The turntable carries the turning part of a bag palletizer (1,000 kg, 4 kN m of tilt, 2 kN m peak torque) on a slewing ring; 100 a year. From the turning axis, in mm, it meets: the inner ring below, bore 342, with 24 M12 screws from underneath on a 368 circle, first at 7.5°; the outer ring's screws on 455, which a key must reach from above; a column with M16 bolts at (−200, ±190), (−195, ±250), (±110, ±250), (215, ±250), (250, ±80) and 12 mm pins at (−200, 0), (250, 0); a reducer in a 142 ring centred at (0.5, −292.5), with M10 at (±58.3, −350.8), (±58.3, −234.2). Smaller units need M10 at (−325, ±182), (−260, ±182), M8 at (92, ±92), M6 at (310, ±110), (360, ±110), and M12 x 1 at radius 372, −52° and −28°. An 8 mm gauge pin at radius 365, 110°, passes through the table into the base and sets the turn's zero. Two cable bundles, 25 and 22 mm thick, rise through the middle.

Column, reducer and ring all need flat, parallel seats, so I flame cut the disc from 28 mm S235 and face both sides. That leaves 22 mm of plate and a spigot 3 mm high. The spigot, 341.9 mm across, centres the table in the ring's 342 bore.

The 22 mm gives an M16 thread 1.4 diameters of hold. The outermost screws lie 376 mm from the axis, and a rim of 820 mm diameter leaves 31 mm of plate outside their holes.

The reducer's ring sits in a 142 mm bore, and a tapped hole from the rim takes a set screw that locks it. Two 22 mm holes on the 455 circle let a key through to the outer ring's screws, one after another as the table turns. The cables pass a 200 mm bore.

Four M8 holes at (±92, ±92) also hold the plate down while it is faced. Rim and bore are chamfered 1 mm for the hands.

The part in CadQuery (millimetres):

```python
"""Turntable."""

import math
import cadquery as cq


def sin(degrees):
    return math.sin(math.radians(degrees))


def cos(degrees):
    return math.cos(math.radians(degrees))


def polar(radius, angle):
    return radius * cos(angle), radius * sin(angle)


def bolt_circle(d, count, first=0):
    return [polar(d / 2, first + k * 360 / count) for k in range(count)]


def corners(x, y):
    return [(x, y), (-x, y), (-x, -y), (x, -y)]


LEAD_IN = 0.5
RIM_CHAMFER = 1
THICK_PLATE, FACED = 25, 22  # finished thickness over the spigot, and at the seats
GAUGE_HOLE = 8
RING_BORE = 342
TABLE_SPIGOT = RING_BORE - 0.1
RING_CIRCLE = 455
TABLE_RING_HOLES = bolt_circle(368, 24, 7.5)
KEY_HOLE, KEY_HOLES = 22, [polar(RING_CIRCLE / 2, angle) for angle in (85, 117)]  # as the column turns, a key reaches each screw of the outer ring through one of these
TURN_GAUGE = polar(365, 110)
MODULE = 5
RING_TEETH = 99
PINION_TEETH = 18
DRIVE_AT = (0, -MODULE * (RING_TEETH + PINION_TEETH) / 2)
TABLE_D = 820
TABLE_BORE = 200
TABLE_HOLES = corners(92, 92)
PLANETARY_HOLES = bolt_circle(165, 4, 45)
ECCENTRIC_D = 142
ECCENTRIC_THROW = 0.5
ECCENTRIC_AT = (ECCENTRIC_THROW, DRIVE_AT[1])
STOP_RADIUS = 372
STOP_ANGLE = 140
TURN_SWITCHES = [polar(STOP_RADIUS, STOP_ANGLE - 180 + s * 12) for s in (-1, 1)]
COLUMN_BOLTS = [(x, s * y) for x, y in ((-200, 190), (-195, 250), (-110, 250), (110, 250), (215, 250), (250, 80)) for s in (-1, 1)]
COLUMN_DOWELS, COLUMN_DOWEL_D = [(-200, 0), (250, 0)], 12
BRIDGE_X = -315
BRIDGE_W = 300
BRIDGE_HOLES = [(x, s * (BRIDGE_W / 2 + 32)) for x in (-10, 55) for s in (-1, 1)]
BOX_X = 335
BOX_HOLES = corners(25, 110)


def table_threads():
    """The tapped holes of the turntable, by thread."""
    return {16: COLUMN_BOLTS, 12: TABLE_RING_HOLES,
            10: [(DRIVE_AT[0] + x, DRIVE_AT[1] + y) for x, y in PLANETARY_HOLES] + [(BRIDGE_X + x, y) for x, y in BRIDGE_HOLES],
            8: TABLE_HOLES, 6: [(BOX_X + x, y) for x, y in BOX_HOLES]}


spigot = (
    cq.Workplane("XY")
    .circle(TABLE_SPIGOT / 2)
    .extrude(FACED - THICK_PLATE)
    .faces("<Z").edges().chamfer(LEAD_IN)
)
table = (
    cq.Workplane("XY")
    .circle(TABLE_D / 2)
    .extrude(FACED)
    .edges("%CIRCLE").chamfer(RIM_CHAMFER)
    .union(spigot)
    .faces(">Z").workplane(origin=(0, 0, 0))
    .hole(TABLE_BORE)
    .edges(cq.selectors.RadiusNthSelector(0)).chamfer(RIM_CHAMFER)
    .faces(">Z").workplane(origin=(0, 0, 0))
    .pushPoints([ECCENTRIC_AT])
    .cskHole(ECCENTRIC_D, ECCENTRIC_D + 2 * LEAD_IN, 90)
)

# a set screw from the rim locks the eccentric
set_screw = cq.Workplane("XZ", origin=(*ECCENTRIC_AT, FACED / 2)).circle(10 / 2).extrude(ECCENTRIC_D)
table = table.cut(set_screw)

for d, spots in (*table_threads().items(), (12, TURN_SWITCHES), (KEY_HOLE, KEY_HOLES), (GAUGE_HOLE, [TURN_GAUGE]), (COLUMN_DOWEL_D, COLUMN_DOWELS)):
    table = table.faces(">Z").workplane(origin=(0, 0, 0)).pushPoints(spots).hole(d)

result = table
```
